A position sensor reads a magnetic strip that moves with a motor rod. Please design the piece that holds this strip.

Measure forward from the piece's rear end. The strip is 26 mm long, 4 mm wide and 1.3 mm thick, weighs 0.5 g, and is stuck underneath from 5.5 to 31.5 mm. A block on the rod supports the piece over its last 5.1 mm only, in a glued seat 4.2 mm wide. The rest hangs free over the sensor, with a gap of 0.5 mm below the strip that must stay steady.

Ahead of the strip, the frame leaves 3.8 mm of room below the piece. The rod moves about 12 mm at 15 mm/s, and no outside load acts. Five are made a year for use in a dry room.

The strip needs a thin, straight backing held at one end. Stainless steel 430 is magnetic, so it also closes the field behind the strip. At this number a laser-cut blank with one fold needs no tool.

The piece is 38 mm long, 4 mm wide and 0.5 mm thick. It fits the 4.2 mm seat with 0.1 mm each side. About 33 mm hangs free. With the magnetic strip the load is 0.00034 N/mm, so the front end sags 0.00034 × 33⁴ / (8 × 200,000 × 0.042) = 0.006 mm, which hardly changes the 0.5 mm gap.

The front end is turned down, 2.8 mm high overall. It reaches 2.3 mm below the flat underside and stays within the 3.8 mm of room.

The part in build123d (millimetres):

```python
"""Scale carrier. A strip with a turned-down nose. Its underside lies on z = 0, its rear end on x = 0."""

from math import cos, radians, sin
from build123d import *

SCALE_W = 4
CARRIER_T, CARRIER_S, HOOK_H = 0.5, (21.5, 59.5), 2.8


def side(y, slope=0, origin=(0, 0)):
    """A plane for side views at y, whose normal looks toward -Y."""
    return Plane((origin[0], y, origin[1]), (cos(radians(slope)), 0, sin(radians(slope))), (0, -1, 0))


def outline(corners, plane=Plane.XY):
    """A polygon from (x, y, corner radius)."""
    with BuildSketch(plane) as sketch:
        with BuildLine():
            Polyline([c[:2] for c in corners], close=True)
        make_face()
        for x, y, r in corners:
            if r:
                fillet(sketch.vertices().sort_by_distance((x, y, 0))[0], r)
    return sketch.sketch


def slab(corners, y0, y1, slope=0, origin=(0, 0), mode=Mode.ADD):
    """Extrudes a side view from y0 to y1."""
    return extrude(outline(corners, side(y0, slope, origin)), y1 - y0, dir=(0, 1, 0), mode=mode)


length, t = CARRIER_S[1] - CARRIER_S[0], CARRIER_T
with BuildPart() as carrier:
    slab([(0, 0, 0), (0, t, 0), (-length, t, 2 * t), (-length, t - HOOK_H, 0), (t - length, t - HOOK_H, 0), (t - length, 0, t)], -SCALE_W / 2, SCALE_W / 2)

result = carrier.part
```
